- Lower half of a toy's hand-held remote; it holds the batteries and supports the circuit board.
- Datum: the centre of the seam with the upper half, an oval of 95 by 46 mm. The upper half has screw bosses in the seam at 37 mm to each end.
- Two AAA cells lie lengthwise, 5.4 mm to each side, centred 2.9 mm below the seam. Four contact plates, 9 mm wide, 9.2 high and 0.4 thick, stand 50 mm apart; two of their tags are wired to the board, and the other two to each other.
- Board: underside 4.7 mm above the seam, holes at 11 mm to each end, 14.3 mm toward the far edge. Keys are pressed on top of it.
- Hatch: 52.4 by 24.4 by 1.6 mm, flush with the base, hooked at one end. The hook is 3.4 mm wide, and reaches 2.4 mm past that end and 3.3 mm above the base. A captive M2 screw at 29.4 mm, in an ear 8 mm wide, holds it and is undone for each battery change. The screw has 1.8 mm of thread, and sits in a cup 7.1 mm across that rises 3.4 mm above the base.
- A 3 mm infrared lamp looks out of the seam at the far edge.
- Falls 1 m. 100,000 a year.

The cells must come out from below while the board sits above, so I build the piece round an upside-down box: a hold of 50 by 22 mm, open beneath, with walls and roof of 1.2 mm. Its roof, 2.7 mm above the seam, clears cells of the full 10.5 mm by 0.35 mm and carries three ribs up to the board, so that pressed keys hardly bend it. Two posts take its screws.

Grooved posts in the hold's corners guide the contact plates, whose tags pass through slots in the roof.

The base is cut flat, 10 mm below the seam, and recessed for the hatch with 0.2 mm of play. The pocket for the cup of its screw leaves 0.6 mm of the hold's end wall, over a height of only 1.8 mm, which still fills. The hatch's screw is turned often, and threads cut in ABS would wear out, so its boss is bored 3 mm for a brass insert. A wider room of 2 mm below the insert lets the undone thread hang free.

ABS, injection moulded, takes the pressed insert, the screws and the drop. A lip locates the upper half, and half of the lamp's hole lies in the seam.

CAD program (CadQuery, mm):

```python
"""Remote bottom. The cells lie behind a hatch, whose captive screw goes into a brass insert"""

import math
import cadquery as cq


def sin(degrees):
    return math.sin(math.radians(degrees))


def cos(degrees):
    return math.cos(math.radians(degrees))


def tan(degrees):
    return math.tan(math.radians(degrees))


WALL, RIB, DRAFT, CORE_DRAFT, SHELL_DRAFT = 2, 1.2, 0.75, 0.55, 1.5
LIP_HEIGHT, LIP_INSET = 1.2, 1.05  # stepped lip between two halves
FAR = 64  # ribs and bosses run out to the wall, which lies within this
PLAY = 0.2  # between mouldings that move
PILOT_D, CLEAR_D, BOSS_D, WELL_D, WELL_WALL, SEAT = 1.9, 2.6, 4.8, 4.9, 1.1, 1.5
DOOR_T = 1.6
DOOR_CUP_H = 3.4
INSERT = (3, 4)
THREAD_ROOM = 2
REMOTE = (23, 11, 3)  # its section: half width, height below the parting, fullness (2 is an ellipse)
REMOTE_ENDS = (5, 42.5, 2.1)  # the domes at both ends: distance from the middle, depth, fullness
REMOTE_SOFT = 3  # length over which the middle blends into the domes
REMOTE_STEP = 2.5  # pitch of the net that carries the surface
REMOTE_BASE = -10
REMOTE_BOARD_Z, REMOTE_BOARD_SCREWS = 4.7, ((-11, 14.3), (11, 14.3))
REMOTE_SCREWS = ((-37, 0), (37, 0))
AAA_Y = 5.4
AAA_Z = -2.9
HOLD = (50, 22, 2.7)
HATCH_SCREW_X = 29.4
CONTACT = (0.4, 9, 9.2)
CONTACT_LIP = 0.9
LAMP_Y = 19.7


def ramp(t, soft):
    return max(t, 0) + soft * math.log1p(math.exp(-abs(t) / soft))


def outside(x, y, z):
    """Whether a point, z below the parting, lies outside the drafted half."""
    half, high, n = REMOTE
    last, depth, m = REMOTE_ENDS
    plan = (abs(y / half) ** m + (max(abs(x) - last, 0) / depth) ** m) ** (1 / m)
    flat = n * (1 + (half / high / 1.6) ** 4) ** 0.25
    return plan**flat + (max(z, 0) / high) ** n + flat * tan(SHELL_DRAFT) * z / half > 1


def reach(start, way, far):
    """Where a line from inside meets the skin."""
    near = 0
    for _ in range(20):
        t = (near + far) / 2
        x, y, z = (a + t * b for a, b in zip(start, way))
        near, far = (near, t) if outside(x, y, z) else (t, far)
    return cq.Vector(x, y, -z)


def skin_point(along, turn):
    """The point so far along the body's crest, and so many degrees to one side of it."""
    half, high, _ = REMOTE
    last, depth, _ = REMOTE_ENDS
    before, after = ramp(-last - along, REMOTE_SOFT), ramp(along - last, REMOTE_SOFT)
    x = along + before - after
    a, b = math.tan((after - before) / depth / 2), tan(turn / 2)
    return reach((x, 0, 0), (2 * a * depth, 2 * b * half, (1 - a * a - b * b) * high), 2.5)


def net():
    """Points over the lower half of the body, and a little way past its parting."""
    half, high, _ = REMOTE
    wrap = math.pi / 2 + math.atan(4 / high)
    last = REMOTE_ENDS[0] + wrap * REMOTE_ENDS[1]
    n, m = round(2 * last / REMOTE_STEP), round(wrap * 2 * half / REMOTE_STEP)
    return [
        [skin_point(-last + 2 * last * i / n, math.degrees(wrap) * (2 * j / m - 1)) for j in range(m + 1)]
        for i in range(n + 1)
    ]


def block(x, y, z):
    """A box between two x, two y and two z."""
    return (
        cq.Workplane()
        .box(x[1] - x[0], y[1] - y[0], z[1] - z[0], centered=False)
        .translate((x[0], y[0], z[0]))
    )


def sculpt(wall, top):
    """The lower half of the body as a solid, up to top; with wall, the room inside it."""
    points = net()

    def moved_in(i, j):
        near = [
            points[min(max(i + a, 0), len(points) - 1)][min(max(j + b, 0), len(points[0]) - 1)]
            for a, b in ((1, 0), (-1, 0), (0, 1), (0, -1))
        ]
        return points[i][j] + (near[0] - near[1]).cross(near[2] - near[3]).normalized() * wall

    grid = [[moved_in(i, j) for j in range(len(points[0]))] for i in range(len(points))]
    surface = cq.Face.makeSplineApprox(grid, tol=0.06 if wall else 0.02, minDeg=3)
    parts = block((-110, 130), (-100, 100), (-200, top)).val().split(surface)
    return min(parts.Solids(), key=lambda solid: solid.Volume())


def rim(inset, z):
    """An upright prism on the body's outline, moved in by inset, from z up."""
    half = REMOTE[0]
    last, depth, _ = REMOTE_ENDS
    first = -last
    stations = [(first + (last - first) * k / 24, 90) for k in range(1, 24)]
    stations += (
        [(last, 90 - 7.5 * k) for k in range(25)]
        + [(x, -90) for x, _ in stations[::-1]]
        + [(first, -90 - 7.5 * k) for k in range(25)]
    )
    points = []
    for x, way in stations:
        p = reach((x, 0, 0), (cos(way) * depth, sin(way) * half, 0), 2)
        p = cq.Vector(p.x, p.y, z)
        if not points or (points[-1] - p).Length > 1.2:
            points.append(p)
    if (points[0] - points[-1]).Length < 1.2:
        points.pop()
    line = cq.Edge.makeSpline(points, periodic=True)
    moved = [line.positionAt(k / 90) + line.tangentAt(k / 90).cross(cq.Vector(0, 0, inset)) for k in range(90)]
    outline = cq.Wire.assembleEdges([cq.Edge.makeSpline(moved, periodic=True)])
    return cq.Solid.extrudeLinear(outline, [], cq.Vector(0, 0, FAR))


def shell(inside):
    """A half shell with its lip, and with those parts of inside (bosses, ribs) that lie within it."""
    room = cq.Workplane(obj=sculpt(WALL, 1.7)).union(block((-110, 130), (-100, 100), (LIP_HEIGHT, 200)))
    for part in inside:
        room = room.cut(part)
    return cq.Workplane(obj=sculpt(0, 0)).union(rim(LIP_INSET, -0.4)).cut(room)


def peg(place, root, tip, d, draft=DRAFT):
    """A boss, pin or hole along z that is d across at its tip and widens to its root."""
    height, base, way = abs(tip - root), cq.Vector(*place, root), cq.Vector(0, 0, tip - root)
    if draft:
        return cq.Solid.makeCone(d / 2 + height * tan(draft), d / 2, height, base, way)
    return cq.Solid.makeCylinder(d / 2, height, base, way)


def bore(place, z0, z1, d):
    return peg(place, z0, z1, d, 0)


def cradle(y0, y1, d):
    """Half of a round hole along y in the seam, open upward through the lip."""
    return cq.Workplane("XZ", origin=(0, y1, 0)).center(0, 2).slot2D(4 + d, d, 90).extrude(y1 - y0)


def wedge(x, y, root, tip, draft=DRAFT):
    """A block along z that lies between two x and two y at the tip, and which widens to its root."""
    long, wide, more = x[1] - x[0], y[1] - y[0], 2 * abs(tip - root) * tan(draft)
    return (
        cq.Workplane(origin=((x[0] + x[1]) / 2, (y[0] + y[1]) / 2, tip))
        .rect(long, wide)
        .workplane(offset=root - tip)
        .rect(long + more, wide + more)
        .loft(ruled=True)
    )


def cored(place, mouth, end, d=PILOT_D):
    """A hole along z that is d across at its mouth and narrows to its end."""
    return peg(place, mouth, end, d - 2 * abs(end - mouth) * tan(CORE_DRAFT), CORE_DRAFT)


INSERT_Z = REMOTE_BASE + DOOR_CUP_H + THREAD_ROOM


def hatch_room(more=0):
    """The recess in which the hatch lies."""
    slot = (
        cq.Workplane(origin=(HATCH_SCREW_X - 3, 0, REMOTE_BASE))
        .slot2D(6 + 8 + 2 * more, 8 + 2 * more)
        .extrude(DOOR_T)
    )
    return (
        cq.Workplane(origin=(0, 0, REMOTE_BASE))
        .rect(HOLD[0] + 2.4 + 2 * more, HOLD[1] + 2.4 + 2 * more)
        .extrude(DOOR_T)
        .edges("|Z")
        .fillet(3)
        .union(slot)
    )


def hold(more=0):
    """The room for the cells, open below."""
    x, y = HOLD[0] / 2 + more, HOLD[1] / 2 + more
    return wedge((-x, x), (-y, y), -15, HOLD[2] + more, CORE_DRAFT)


def hatch_catch():
    """The pocket behind the shell's wall into which the hatch hooks."""
    return block(
        (-HOLD[0] / 2 - 4.2, -HOLD[0] / 2 + 1), (-1.9, 1.9), (REMOTE_BASE + DOOR_T - 0.3, HOLD[2] + 2)
    )


def contact_grooves():
    """A post in each corner of the hold, grooved for the edge of a contact's plate."""
    thick, wide, high = CONTACT
    edge, low, top = AAA_Y + wide / 2, HOLD[2] - high, HOLD[2] + 0.5
    x, y = HOLD[0] / 2, edge - CONTACT_LIP
    post = wedge((x - 1.8, x + 0.6), (y, HOLD[1] / 2 + 0.6), top, low, CORE_DRAFT)
    post = post.cut(wedge((x - thick - 0.1, x + 0.2), (y - 1, edge + 0.1), low - 1, top + 1, CORE_DRAFT))
    return post.mirror("XZ", union=True).mirror("YZ", union=True)


ledge = REMOTE_BASE + DOOR_T
hatch_screw = (HATCH_SCREW_X, 0)
inside = [
    hold(RIB),
    block((-50, 50), (-25, 25), (-15, ledge + RIB)),
    peg(hatch_screw, -15, 0.8, WELL_D + 4.4),
    wedge((-3.2, 3.2), (LAMP_Y - 1, 25), -15, 0),  # lamp seat
]
inside += [peg(place, -FAR, 0, WELL_D + 2 * WELL_WALL) for place in REMOTE_SCREWS]
inside += [peg(place, -15, REMOTE_BOARD_Z, BOSS_D) for place in REMOTE_BOARD_SCREWS]
inside += [wedge((-22, 22), (y - RIB / 2, y + RIB / 2), HOLD[2] + 0.5, REMOTE_BOARD_Z) for y in (-9, 0, 9)]

bottom = (
    shell(inside)
    .cut(block((-60, 60), (-30, 30), (-20, REMOTE_BASE)))
    .cut(hatch_room(PLAY))
    .cut(hold())
    .cut(cradle(LAMP_Y - 3, LAMP_Y + 7, 3.2))
    .cut(cradle(LAMP_Y - 0.1, LAMP_Y + 1.1, 4))
)
# The sunk holes in which the screws' heads lie
for place in REMOTE_SCREWS:
    bottom = bottom.cut(peg(place, -FAR, -SEAT, WELL_D)).cut(bore(place, 0.5, -SEAT - 0.5, CLEAR_D))

bottom = (
    bottom.union(contact_grooves())
    .cut(peg(hatch_screw, -15, REMOTE_BASE + DOOR_CUP_H, 7.4))
    .cut(bore(hatch_screw, -15, INSERT_Z, INSERT[0] + 0.6))
    .cut(bore(hatch_screw, -15, INSERT_Z + INSERT[1] + PLAY, INSERT[0]))
)
for place in REMOTE_BOARD_SCREWS:
    bottom = bottom.cut(cored(place, REMOTE_BOARD_Z + 0.1, -4))

contact_slots = (
    cq.Workplane(origin=(0, 0, AAA_Z))
    .rarray(HOLD[0] - RIB, 2 * AAA_Y, 2, 2)
    .rect(RIB, 2.2)
    .extrude(10)
)
result = bottom.cut(contact_slots).cut(hatch_catch())
```
